The operator sets a pump's vacuum with a knob, which moves the regulator's valve seat toward a spring-loaded disc. This part carries the seat and leads room air to it. Datum: the floor of the bore in the aluminium valve body.
- Body: 22 mm bore up to 29 mm, a step at 31 mm, an M27 × 1.5 thread from 34 to 48 mm, then a circlip. The body ends at 52 mm.
- Seat: flat, facing the floor, inside the disc's 16.5 mm. It travels from 13.5 to 22.5 mm; step and circlip are the end stops.
- An O-ring, 18.5 × 2 mm, seals the bore and holds the setting by friction.
- Knob: rests 66 mm up in mid-travel. Its socket is 14.3 mm round with flats 10.25 mm apart, 6 mm deep; an M4 screw holds it.
- Air way from outside the body to the seat: at least 110 mm².
- Vacuum pulls inward with 0.09 N/mm² × 380 mm² = 34 N.
- No grease; 3,000 a year.

Brass C360 runs dry in an aluminium thread without seizing, as aluminium on aluminium might, and it turns quickly. Everything except the flats and cross holes is round, so the part is turned from bar, 54 mm long.

The thread is 8 mm long. Between step and circlip there are 17 mm, so the seat moves 9 mm, or six turns, and the part needs no stops of its own.

A 12 mm bore from the seat end gives 113 mm² for the air. Four 6.5 mm cross holes in the 17 mm neck feed it with 133 mm². The seat is only 0.5 mm wide, 12 to 13 mm across, and the end slopes back behind it, so the disc touches nothing else.

The O-ring groove has an 18.5 mm floor. In the 22 mm bore that leaves 1.75 mm for the 2 mm cord, a squeeze of 12.5%. The groove stays within the bore over the whole travel.

The knob end is 14 mm across, with flats 10 mm apart that take the turning force off the M4 screw.

CAD program (build123d, mm):

```python
"""Spindle, in mid-travel. z = 0 lies 4 mm above the floor of the valve body's bore, and z points toward the knob."""

import math
from build123d import *

VALVE_BORE = 22
SEAT_D = 12
VALVE_STEP = 27
SPINDLE_THREAD = 27
SPINDLE_THREAD_LENGTH = 8
KNOB_TRAVEL = 4.5
SEAT_Z, SPINDLE_NECK, AIR_HOLE_D, AIR_HOLE_Z, AIR_WAY_TOP, KNOB_SEAT, PEG_D, PEG_AF, PEG_TOP = 14, 17, 6.5, 51, 55, 62, 14, 10, 68
CIRCLIP_Z = VALVE_STEP + SPINDLE_THREAD_LENGTH + 2 * KNOB_TRAVEL
O_RING_BORE = 18.5
O_RING_GROOVE = 2.7
O_RING_Z = 18
UP, DOWN = (Align.CENTER, Align.CENTER, Align.MIN), (Align.CENTER, Align.CENTER, Align.MAX)


def drilled(d, depth, core=None, core_depth=None):
    """A blind hole down from z = 0 with its drill point; if tapped, the thread and the core hole under it."""
    core, core_depth = core or d, core_depth or depth
    with BuildPart() as hole:
        Cylinder(d / 2, depth, align=DOWN)
        with BuildSketch(Plane.XZ):
            Polygon((0, 0), (0, -core_depth - core / 2 * math.tan(math.radians(20))), (core / 2, -core_depth), (core / 2, 0), align=None)
        revolve(axis=Axis.Z)
    return hole.part


def turned(*profile):
    """A solid of revolution through corners (diameter, z)."""
    with BuildPart() as piece:
        with BuildSketch(Plane.XZ):
            Polygon(*[(d / 2, z) for d, z in profile], align=None)
        revolve(axis=Axis.Z)
    return piece.part


SPINDLE_NOSE, SPINDLE_SHOULDER, SPINDLE_COLLAR = VALVE_BORE - 0.1, VALVE_STEP + KNOB_TRAVEL, CIRCLIP_Z - KNOB_TRAVEL
SEAT_END = [(SEAT_D + 1, SEAT_Z), (SPINDLE_NOSE, SEAT_Z + 1), (SPINDLE_NOSE, SPINDLE_SHOULDER), (SPINDLE_THREAD - 2, SPINDLE_SHOULDER), (SPINDLE_THREAD, SPINDLE_SHOULDER + 1)]
KNOB_END = [(PEG_D, PEG_TOP), (PEG_D, KNOB_SEAT), (SPINDLE_NECK, KNOB_SEAT), (SPINDLE_NECK, SPINDLE_COLLAR), (SPINDLE_THREAD - 0.6, SPINDLE_COLLAR), (SPINDLE_THREAD, SPINDLE_COLLAR - 0.3)]


def make_ring(bore, d, thickness):
    with BuildPart() as ring:
        Cylinder(d / 2, thickness, align=UP)
        Hole(bore / 2)
    return ring.part


with BuildPart() as spindle:
    add(turned((0, SEAT_Z), *SEAT_END, *KNOB_END[::-1], (0, PEG_TOP)))
    with Locations((0, 0, O_RING_Z - O_RING_GROOVE / 2)):
        add(make_ring(O_RING_BORE, VALVE_BORE, O_RING_GROOVE), mode=Mode.SUBTRACT)
    with Locations((0, 0, SEAT_Z)):
        add(drilled(SEAT_D, AIR_WAY_TOP - SEAT_Z), rotation=(180, 0, 0), mode=Mode.SUBTRACT)
    with Locations((0, 0, PEG_TOP)):
        Hole(4 / 2)
    with Locations((0, 0, AIR_HOLE_Z)):
        for rotation in ((90, 0, 0), (0, 90, 0)):
            Cylinder(AIR_HOLE_D / 2, 2 * SPINDLE_NECK, rotation=rotation, mode=Mode.SUBTRACT)
    with Locations((0, 0, KNOB_SEAT)), GridLocations(0, PEG_AF + 2, 1, 2):  # flats that drive it
        Box(PEG_D, 2, PEG_TOP - KNOB_SEAT, align=UP, mode=Mode.SUBTRACT)

result = spindle.part
```
